- Holds and insulates a robot's two charging contacts, which a dock's sprung contacts press on. 48 V, 30 A.
- Datum: the middle between the contacts, on the front face of the steel bracket behind.
- Contacts: two brass bars, 140 x 20 x 6, lying level, 20 above and 20 below the middle. Their backs are 15 ahead of the bracket.
- Each bar has two hexagon terminals, 10 across flats and 15 long, running back from it at 50 to each side. An M6 screw in each, from behind, holds the bar by a washer 18 across that bears on this part's back.
- Bracket: 3 thick, with M5 x 16 screws from behind at ±80 across and ±35 up. A window in it, 140 x 72 about the middle, keeps its steel clear of the terminals and their washers.
- The hood's window round it is 183 x 103.
- Contacts may spark, and stray metal must not bridge the bars easily.
- 1,000 a year.

This part is an insulator first, next to contacts that can arc, so I choose a flame-retardant PA6 with 30% glass. A moulding would need a tool, and 25 mm of solid plastic would sink unless it were cored out. At 1,000 a year I mill it from plate in two set-ups, front and back.

The block is 180 x 100 x 25, which leaves 1.5 all round in the hood's window. Each bar lies in a pocket 148 x 28 and 10 deep. The bars so sit 4 below the face, and a 12 mm web stands between them against bridging. The pockets' 6.5 corner radius suits an ordinary cutter.

Behind each bar, 15 mm of plastic takes two 12.5 holes, which clear the terminals' 11.5 corners. Four blind M5 threads in the back take the bracket's screws, so no screw shows in front beside the bars.

The part in FreeCAD (millimetres):

```python
"""Charging block. The brief's datum lies at (-759, 0, 305); the front, toward the dock, faces -X, and Z is up."""

import FreeCAD as App
import Part
from FreeCAD import Vector

AHEAD = Vector(1, 0, 0)
UP = Vector(0, 0, 1)
BOTH = (1, -1)
PITCH = {3: 0.5, 4: 0.7, 5: 0.8, 6: 1, 8: 1.25, 10: 1.5, 12: 1.75}  # ISO 261 coarse
CHARGE_W, CHARGE_H, CHARGE_Z, CHARGE_X = 180, 100, 305, (-784, -759)
CHARGE_BAR, CHARGE_BAR_STEP, CHARGE_RECESS = (140, 20, 6), 20, 10


def pad(width, height, radius, at, start, end):
    """A rectangle about its middle (y, z), with round corners, extruded along X."""
    box = Part.makeBox(end - start, width, height, Vector(start, at[0] - width / 2, at[1] - height / 2))
    corners = [e for e in box.Edges if e.BoundBox.YLength < 0.01 and e.BoundBox.ZLength < 0.01]
    return box.makeFillet(radius, corners)


def turned(*corners):
    """Revolves (diameter, z) corners about Z."""
    points = [Vector(d / 2, 0, z) for d, z in corners]
    return Part.Face(Part.makePolygon(points + points[:1])).revolve(Vector(0, 0, 0), UP, 360)


def corners_of(width, height, about=(0, 0)):
    return [(about[0] + i * width / 2, about[1] + j * height / 2) for i in BOTH for j in BOTH]


def tap_blind(d, length, out, seats):
    """Blind holes: the thread runs two pitches past the screw's tip, the drill three more."""
    pitch = PITCH[d]
    core, thread = round(d - pitch + 0.01, 1), -length - 2 * pitch
    cutter = turned((0, 0), (d, 0), (d, thread), (core, thread), (core, thread - 3 * pitch), (0, thread - 3 * pitch - 0.3 * core))
    return [cutter.transformed(App.Placement(seat, App.Rotation(UP, out)).toMatrix()) for seat in seats]


# seats are where the heads bear
CHARGE_BLOCK_SEATS = [Vector(CHARGE_X[1] + 3, y, z) for y, z in corners_of(160, 70, (0, CHARGE_Z))]
CHARGE_POSTS = corners_of(100, 2 * CHARGE_BAR_STEP, (0, CHARGE_Z))
CHARGE_POCKETS = [
    pad(CHARGE_BAR[0] + 8, CHARGE_BAR[1] + 8, 6.5, (0, CHARGE_Z + s * CHARGE_BAR_STEP), CHARGE_X[0], CHARGE_X[0] + CHARGE_RECESS)
    for s in BOTH
]

part = pad(CHARGE_W, CHARGE_H, 8, (0, CHARGE_Z), *CHARGE_X)
for recess in CHARGE_POCKETS:
    part = part.cut(recess)
for y, z in CHARGE_POSTS:  # the bars' terminal posts
    part = part.cut(Part.makeCylinder(12.5 / 2, CHARGE_X[1] - CHARGE_X[0], Vector(CHARGE_X[0], y, z), AHEAD))
for hole in tap_blind(5, 16, AHEAD, CHARGE_BLOCK_SEATS):
    part = part.cut(hole)

result = part
Part.show(result)
```
